We need the front skin of a robot hand's palm, 200 a year for dry rooms, placed here with x toward the little finger, y toward the back of the hand and z up from the bench. It stands on a 50 × 40 mm wrist ring at z = 25, meets the back cover at y = −4, and is held from behind through 2.4 mm holes in a frame face at y = 1.3, at (x, z) = (−32.4, 60), (32.4, 60) and (8.1, 29.5). A bonded rubber pad, seated on a plane through y = −18 at z = 40 that leans back 3.5°, takes a 30 N grip; four steel brackets stand behind it, their fronts near y = −12.0, −12.3, −12.1 and −11.5 at x = −25, −9, 6 and 20 and z = 80, 81, 78 and 70, turned 5, 0, −4 and −9° about z, and a thumb unit 25.5 mm wide, turned 18° and rising to z = 49.3, enters at the heel on the index side. A vent bezel is bonded into the front below the pad, at x = −5 to 13 and z = 31.6 to 37, on a floor at y = −19.2, and the folded fingers come down over the top edge to about z = 105, 106, 103 and 94.

The shape is a free-form skin with openings on several sides, and 200 a year won't repay an injection tool, so it is printed upright in tough resin and painted.

The wall is 1.5 mm at the sides and thickens to as much as 4.2 mm in front, round the pad. The pad lies in a recess with 0.15 mm round its edge, and only 1.2 mm of resin remains behind it. That web shouldn't carry the 30 N alone, so four rests, 8 × 7 mm, stand on its inside and end 0.2 mm short of the steel brackets. Under a grip the web gives by that much, and the load then passes into the brackets.

Three 5 mm bosses reach back to the frame face. Each has a 3.1 mm hole, 3 mm deep, for a bonded brass M2 insert, since threads cut in resin would wear with repeated opening.

The heel opening clears the thumb unit by 0.4 mm at the sides. A groove 0.5 mm wide and 0.4 mm deep along the joint with the back cover turns any small mismatch into a shadow line.

The part in build123d (millimetres):

```python
"""Palm shell."""

import cmath
import math
from collections import namedtuple
from functools import cache
from build123d import *

X, Y, Z = Vector(1, 0, 0), Vector(0, 1, 0), Vector(0, 0, 1)
Bore = namedtuple("Bore", "at way d depth kind lead_in pitch", defaults=("drill", 0, None))
PITCH = {1.6: 0.35, 2: 0.4, 2.5: 0.45, 3: 0.5, 4: 0.7, 8: 0.5, 9: 0.5}


def polar(radius, degrees):
    """A point of a linkage's plane: the real part is dorsal, the imaginary part distal."""
    return cmath.rect(radius, math.radians(degrees))


def uv(point):
    return point.real, point.imag


RING_TOP = 25
SEAM_Y, WALL = -4, 1.5
PALM_ROWS = [
    (RING_TOP, 25, 16, 2.4, 24, 2.5),
    (31, 25, 16, 2.4, 24, 2.5),
    (36, 27.3, 16.6, 2.9, 24, 2.8),
    (40, 30.7, 16.9, 3.4, 24, 3.1),
    (45, 33.8, 16.7, 4, 24, 3.5),
    (53, 36, 16.1, 4.6, 24, 3.9),
    (65, 37.2, 15.4, 5, 23.5, 4),
    (80, 37.6, 14.5, 5, 22.3, 4),
    (95, 38, 13.6, 5, 20, 4),
    (102, 38, 13.2, 5, 17.6, 4),
    (109, 37.6, 12.8, 5, 12.5, 4),
]
SHELL_TOP = [(-42, 102), (-21, 102, 3), (-18, 104, 3), (-2, 104, 3), (2, 99.5, 3), (12.7, 99, 3), (18.2, 93.2, 3), (42, 91)]
SHELL_LINE_Z, SEAM_W, SEAM_DEPTH = 89.3, 0.5, 0.4
PALM_PAD = [(-31, 99, 4), (0, 99, 3), (3, 96.7, 3), (12.5, 96.5, 2), (18, 90.5, 2), (32, 88, 5), (31.3, 66, 60),
            (26, 46, 20), (17.5, 38, 6), (4, 38, 3), (-2, 46, 6), (-3, 53.3, 3), (-28.5, 53.5, 3), (-31, 68, 30)]
PAD_FLOOR = Plane((0, -18, 40), X, Vector(0, -1, 0).rotate(Axis.X, -3.5))
BEZEL = [(-5, 31.8, 0.8), (3, 31.6, 12), (10.5, 33.3, 5), (13, 37, 0.7), (-1.7, 37, 1)]
VENT = [(-2.2, 33.8, 0.4), (3.5, 33.7, 5), (10.5, 35.7, 0.3), (-0.9, 35.7, 0.4)]
BEZEL_FLOOR = -19.2
FRAME_FRONT = 1.3
SHELL_SCREWS = [(-32.4, 60), (32.4, 60), (8.1, 29.5)]
Finger = namedtuple("Finger", "name knuckle arch fan proximal middle lever bent")
FINGERS = INDEX, MIDDLE, RING, LITTLE = (
    Finger("index", (-28, 0, 113.7), 5, -4, 35, 23.5, 4.6, 88),
    Finger("middle", (-9.2, 0, 114.7), 0, 0, 35, 28, 4.6, 88),
    Finger("ring", (9.7, 0, 111.7), -4, 4, 35, 28, 4.6, 88),
    Finger("little", (26.2, 0, 103.5), -9, 6.5, 30, 17.5, 5, 13),
)
CRANK = complex(-5, 5)
ROD_Y = -6
LINK_LENGTH = 7
ANCHOR = polar(4.5, 59)
LEVER_ANGLE = 149
BAR_X = -1
MOTOR_Z = -38.5
BRACKET_FRONT = ROD_Y - 6.3
SWIVEL = Pos(-27.3, -36, 0) * Rot(0, 0, -18)
SUPPORT_Z = 40
SUPPORT_RIDGE = 49.3
BLOCK_R = 9.5
BLOCK_SIDE = 16
BLOCK_FACE = 12.5
MOTOR_ROOM = 0.4  # beside the motor of the thumb's swivel
ARM_TOP = 39.6


def angle_of(point):
    return math.degrees(cmath.phase(point))


def meet(a, reach_a, b, reach_b):
    """The pin that lies reach_a from a and reach_b from b, on the palm side."""
    gap = abs(b - a)
    return a + polar(reach_a, angle_of(b - a) + math.degrees(math.acos((gap ** 2 + reach_a ** 2 - reach_b ** 2) / (2 * gap * reach_a))))


def link_at(point, degrees=0, x=0):
    return Pos(x, *uv(point)) * Rot(degrees, 0, 0)


def link_between(a, b, x=0):
    return link_at(a, angle_of(b - a) - 90, x)


def lever(finger):
    return polar(finger.lever, LEVER_ANGLE)


def bar_length(finger):
    return abs(1j * finger.proximal + lever(finger) - ANCHOR)


FingerPose = namedtuple("FingerPose", "base drive rod link proximal bar distal curl")


def finger_pose(finger):
    base = Pos(finger.knuckle) * Rot(0, 0, finger.arch) * Rot(0, finger.fan, 0)
    crank, joint = CRANK * polar(1, finger.bent), polar(finger.proximal, 90 + finger.bent)
    eye = complex(ROD_Y, crank.imag - math.sqrt(LINK_LENGTH ** 2 - (crank.real - ROD_Y) ** 2))
    bar_end = meet(ANCHOR, bar_length(finger), joint, finger.lever)
    total = (angle_of(bar_end - joint) - LEVER_ANGLE) % 360
    return FingerPose(base, base * Pos(0, ROD_Y, MOTOR_Z), base * link_at(eye), base * link_between(eye, crank), base * Rot(finger.bent, 0, 0),
                      base * link_between(ANCHOR, bar_end, BAR_X), base * link_at(joint, total), total - finger.bent)


POSE = {finger: finger_pose(finger) for finger in FINGERS}
POSES = list(POSE.values())


def point(place, *at):
    return (place * Pos(*at)).position


def way(place, direction):
    return point(place, direction) - place.position


def upward(edges):
    face = Face(Wire(edges))
    return face if face.normal_at().Z > 0 else -face


def outline(corners):
    """A face through corners (u, v), or (u, v, radius) where the corner is rounded."""
    spots, runs = [Vector(c[0], c[1]) for c in corners], []
    for k, corner in enumerate(corners):
        here = spots[k]
        back, on = (spots[k - 1] - here).normalized(), (spots[(k + 1) % len(spots)] - here).normalized()
        if len(corner) == 2:
            runs.append([here])
            continue
        radius, half = corner[2], math.acos(back.dot(on)) / 2
        reach, bulge = radius / math.tan(half), radius / math.sin(half) - radius
        runs.append([here + back * reach, here + (back + on).normalized() * bulge, here + on * reach])
    return joined(runs)


def joined(runs):
    arcs = [Edge.make_three_point_arc(*run) for run in runs if len(run) == 3]
    return upward(arcs + [Edge.make_line(a[-1], b[0]) for a, b in zip(runs, runs[1:] + runs[:1]) if (a[-1] - b[0]).length > 1e-5])


def upright(profile, z0, z1, mode=Mode.ADD):
    """Extrudes a plan (x, y) from z0 to z1."""
    return extrude(Plane.XY.offset(z0) * profile, z1 - z0, Z, mode=mode)


def backward(profile, y0, y1, mode=Mode.ADD, place=Location()):
    """Extrudes a front view (x, z) from y0 to y1."""
    return extrude(place * (Plane.XZ.offset(-y0) * profile), y1 - y0, way(place, Y), mode=mode)


def window(u0, v0, u1, v1, *radius):
    return outline([(u0, v0, *radius), (u1, v0, *radius), (u1, v1, *radius), (u0, v1, *radius)])


def disc(u, v, d):
    return Pos(u, v) * Face(Wire.make_circle(d / 2))


def pitch_of(bore):
    return bore.pitch or PITCH[bore.d]


def core_depth(bore):
    return bore.depth + 1.5 * pitch_of(bore) + 0.05


def drill(bores):
    tools = []
    for bore in bores:
        mouth, r = Plane(bore.at, z_dir=bore.way), bore.d / 2
        tools.append(Solid.make_cone(r, r - bore.depth, bore.depth, mouth) if bore.kind == "sink" else Solid.make_cylinder(r, bore.depth, mouth))
        if bore.kind == "tap":
            tools.append(Solid.make_cylinder(r - pitch_of(bore) / 2, core_depth(bore), mouth))
        if bore.kind == "pilot":
            tools.append(Solid.make_cone(r, 0, 0.6 * r, mouth.offset(bore.depth)))
        if bore.lead_in:
            tools.append(Solid.make_cone(r + bore.lead_in, r - 0.1, bore.lead_in + 0.1, mouth))
    add(tools, mode=Mode.SUBTRACT)


def palm_row(z):
    """The palm's sizes at z, on curves through the rows that never overshoot them."""
    rates = [[(q - p) / (b[0] - a[0]) for p, q in zip(a, b)] for a, b in zip(PALM_ROWS, PALM_ROWS[1:])]
    slopes = [rates[0], *([2 * p * q / (p + q) if p * q > 0 else 0 for p, q in zip(a, b)] for a, b in zip(rates, rates[1:])), rates[-1]]
    k = sum(row[0] < z for row in PALM_ROWS[1:-1])
    step = PALM_ROWS[k + 1][0] - PALM_ROWS[k][0]
    t = (z - PALM_ROWS[k][0]) / step
    return [a + (b - a) * t * t * (3 - 2 * t) + step * t * (1 - t) * (p * (1 - t) - q * t)
            for a, b, p, q in zip(PALM_ROWS[k], PALM_ROWS[k + 1], slopes[k], slopes[k + 1])][1:]


def palm_curve(z, side, inset=0):
    """Half of the palm's outline at z: side -1 lies before the seam, 1 behind it."""
    half, *sizes = palm_row(z)
    depth, fullness = sizes[:2] if side < 0 else sizes[2:]
    half -= inset * math.hypot(1, palm_row(z + 0.5)[0] - palm_row(z - 0.5)[0])
    rays = [polar(1, degrees) for degrees in range(0, 181, 15)]
    spots = [ray / (abs(ray.real) ** fullness + abs(ray.imag) ** fullness) ** (1 / fullness) for ray in rays]
    lean = Y * side * (depth - inset) * math.radians(15)
    return Edge.make_spline([Vector(half * s.real, SEAM_Y + side * (depth - inset) * s.imag) for s in spots], [lean, -lean],
                            parameters=list(range(len(spots))), scale=False)


def palm_section(z, side, inset=0, past=0):
    curve = palm_curve(z, side, inset)
    ends = [curve @ 1, *([curve @ 1 - Y * side * past, curve @ 0 - Y * side * past] if past else []), curve @ 0]
    return Pos(0, 0, z) * upward([curve, *(Edge.make_line(a, b) for a, b in zip(ends, ends[1:]))])


@cache
def palm_body(side, inset=0):
    """One half of the palm's skin, or with an inset the room inside it."""
    heights = range(RING_TOP - 3 * bool(inset), PALM_ROWS[-1][0] + 1 + 3 * bool(inset), 3)
    return Solid.make_loft([palm_section(z, side, inset, bool(inset)).outer_wire() for z in heights])


def above(edge, drop=0):
    return outline([(x - drop / 2, z - drop, *radius) for x, z, *radius in edge] + [(edge[-1][0], 120), (edge[0][0], 120)])


def pad_prism(gap=0):
    with BuildPart(mode=Mode.PRIVATE) as prism:
        backward(Face(outline(PALM_PAD).outer_wire().offset_2d(gap)) if gap else outline(PALM_PAD), -30, 0)
        split(bisect_by=PAD_FLOOR)
    return prism.part


with BuildPart() as room:
    add(palm_body(-1, WALL))
    split(bisect_by=PAD_FLOOR.offset(-1.2), keep=Keep.BOTTOM)
    for x, z in SHELL_SCREWS:
        backward(disc(x, z, 5), -25, 0, Mode.SUBTRACT)
    for pose in POSES:  # a grip on the pad goes through these rests into the knuckle brackets
        backward(window(-4, MOTOR_Z + 1, 4, MOTOR_Z + 8, 1), -25, BRACKET_FRONT - 0.2, Mode.SUBTRACT, pose.base)
with BuildPart() as opening:  # for the thumb's swivel
    backward(window(-BLOCK_R - 0.4, RING_TOP - 3, BLOCK_SIDE + MOTOR_ROOM, SUPPORT_RIDGE + 0.7, 1.2), 0, 34)
    upright(window(-BLOCK_R - 5, 0, 0, 34), RING_TOP - 1, ARM_TOP - 1.5)
with BuildPart() as seam:  # a shadow line where the back cover meets it
    backward(window(-45, RING_TOP - 1, 45, PALM_ROWS[-1][0]), SEAM_Y - SEAM_W, SEAM_Y + SEAM_W)
    add(palm_body(-1, SEAM_DEPTH), mode=Mode.SUBTRACT)
with BuildPart() as cheek:  # hides the swivel's motor
    upright(window(BLOCK_SIDE + MOTOR_ROOM, BLOCK_FACE + 0.4, BLOCK_SIDE + MOTOR_ROOM + 1.3, 23.6, 0.6), RING_TOP, SUPPORT_Z - 0.3)
with BuildPart() as shell:
    add(palm_body(-1))
    add(room.part, mode=Mode.SUBTRACT)
    backward(above(SHELL_TOP), -30, 0, Mode.SUBTRACT)
    add(pad_prism(0.15), mode=Mode.SUBTRACT)
    add(SWIVEL * opening.part, mode=Mode.SUBTRACT)
    add(SWIVEL * cheek.part)
    backward(Face(outline(BEZEL).outer_wire().offset_2d(0.1)), -30, BEZEL_FLOOR, Mode.SUBTRACT)
    backward(outline(VENT), -30, -15, Mode.SUBTRACT)
    line = Pos(0, 0, SHELL_LINE_Z) * window(22, -20, 40, 0) - palm_section(SHELL_LINE_Z, -1, SEAM_DEPTH + 0.1, 5)
    extrude(line.faces(), SEAM_W, Z, mode=Mode.SUBTRACT)
    add(seam.part, mode=Mode.SUBTRACT)
    for x, z in SHELL_SCREWS:  # bosses with bonded brass inserts
        backward(disc(x, z, 5), SEAM_Y, FRAME_FRONT)
        drill([Bore((x, FRAME_FRONT, z), -Y, 3.1, 3), Bore((x, FRAME_FRONT, z), -Y, 2.4, 5.5)])

result = shell.part
```
